Partway down a robot's upper arm, its front and back plates end and a fork for the elbow begins. Two blocks, 20 mm apart along the arm, tie the four plates together. This brief is for one block, seen along the arm, with its centre as datum.

- Front and back plates: inner faces at y = ±17.5 mm, 26 mm wide, each with one 2.7 mm hole at x = 0.
- Fork plates: inner faces at x = ±24 mm, 28 mm wide, each with two 2.7 mm holes at y = ±10 mm.
- Screws go in from outside, and there is no room for nuts.
- The elbow puts up to 7.3 N m of bending, about the x axis, through the pair of blocks.

We need 20 a year, as light as is practical.

Four plates meet here at right angles, so the block is a cross whose ends are the mating faces: 48 x 27 mm one way and 24 x 35 mm the other. I laser-cut it from 4.76 mm 6061 plate, then drill and tap its edges in a jig.

There are six M2.5 threads, 8 mm deep, each with 1.1 mm of metal on either side. That is thin, but the bending is only 7,300 / 35 = 209 N at each face plate. Two blocks share it, so a face screw holds 104 N. Clamped with about 1 kN it grips some 160 N by friction.

A 38 x 12 mm slot lightens the middle. It leaves 5 mm at the fork faces and stays 1.5 mm clear of the points of the front and back holes. The threads are masked when the block is anodised.

The model, in CadQuery:

```python
"""Arm block. Joins the upper arm's faces to the elbow's fork

Z runs along the arm. The origin is the block's centre in X and Y, but z = 0 is one broad face, half the thickness from the centre.
"""

from math import radians, tan
import cadquery as cq

THICK = 4.76
PITCH = {2: 0.4, 2.5: 0.45, 3: 0.5, 4: 0.7}
CORE = {2: 1.6, 2.5: 2.05, 3: 2.5, 4: 3.3}
TAP_DEPTH = 8                 # of the threads in the block's edges
DRILL_POINT = 118
ARM_LAND = 17.5               # MX-64 faces
HORN_FACE = 6.5
ARM_FORK = ARM_LAND + HORN_FACE
ARM_WAIST = 26
BLOCK_TAPS = 10
BLOCK_SLOT = (38, 12)


def blind_tap(d, depth=TAP_DEPTH):
    """A blind tapped hole from z = 0 down, with its tap drill and the drill's point."""
    r, drilled = CORE[d] / 2, depth + 3 * PITCH[d]
    return (
        cq.Workplane("XZ")
        .polyline([(0, 0), (0, -drilled - r / tan(radians(DRILL_POINT / 2))), (r, -drilled), (r, -depth), (d / 2, -depth), (d / 2, 0)])
        .close()
        .revolve(360, (0, 0), (0, 1))
    )


def mouth(point, out):
    """The place of a hole's mouth or a screw's head, with Z pointing out of the work."""
    return cq.Plane(origin=point, normal=out).location


def rounded_plate(length, width):
    return (
        cq.Workplane("XY")
        .box(length, width, THICK, centered=(True, True, False))
        .edges("|Z")
        .fillet(1)
    )


part = (
    rounded_plate(2 * ARM_FORK, 2 * BLOCK_TAPS + 7)
    .union(rounded_plate(ARM_WAIST - 2, 2 * ARM_LAND))
    .cut(cq.Workplane("XY").slot2D(*BLOCK_SLOT).extrude(THICK))
)

tap = blind_tap(2.5).val()
mouths = [mouth((s * ARM_FORK, y, THICK / 2), (s, 0, 0)) for s in (-1, 1) for y in (-BLOCK_TAPS, BLOCK_TAPS)]
mouths += [mouth((0, s * ARM_LAND, THICK / 2), (0, s, 0)) for s in (-1, 1)]
for place in mouths:
    part = part.cut(cq.Workplane(obj=tap.moved(place)))

result = part
```
